A camera head turns on two 6005 ball bearings, one above the other on a fixed post. This part keeps their inner rings apart.

The post is 25 mm in diameter. The inner rings are 32 mm across at their faces, and next to them are seals that must not be touched. The outer rings are held apart by another ring, 15 mm long with a 41 mm bore, which turns with the head; the two lengths have to agree, or the bearings are loaded against each other.

Axial load is at most 300 N, from the head's weight on bumps. The place is sealed and dry, and nothing slides on the part. 20 a year.

The length is the one dimension that matters: 15 mm, the same as the outer ring's, with both faces square to the bore. I turn and bore the part from 6061-T6 bar and part it off. Cutting both spacers to length against the same stop keeps them matched.

The outside is 31 mm. That bears on nearly the whole face of the inner ring, yet stays half a millimetre inside its edge, clear of the seal. To the ring that turns around it, 5 mm of air remains.

A bore of 25.1 mm slides over the post by hand without leaning noticeably. The edges are broken by 0.3 mm, so that no burr holds a bearing off its face.

Strength is no issue: 300 N on 260 mm² is little more than 1 MPa, so aluminium serves as well as steel.

The part in OpenSCAD (millimetres):

```openscad
// Pan inner spacer.

$fn = 96;

B6005 = [25, 47, 12, 32];
PAN_SPACER = 15;

HEAD_SHAFT = B6005[0];

// The ring's half section, from (radius, z) corners, each broken by edge.
module ring_section(bore, outside, z0, z1, edge = 0.3) {
    polygon([
        [bore / 2, z0 + edge],
        [bore / 2 + edge, z0],
        [outside / 2 - edge, z0],
        [outside / 2, z0 + edge],
        [outside / 2, z1 - edge],
        [outside / 2 - edge, z1],
        [bore / 2 + edge, z1],
        [bore / 2, z1 - edge]
    ]);
}

rotate_extrude()
    ring_section(HEAD_SHAFT + 0.1, 31, 0, PAN_SPACER);
```
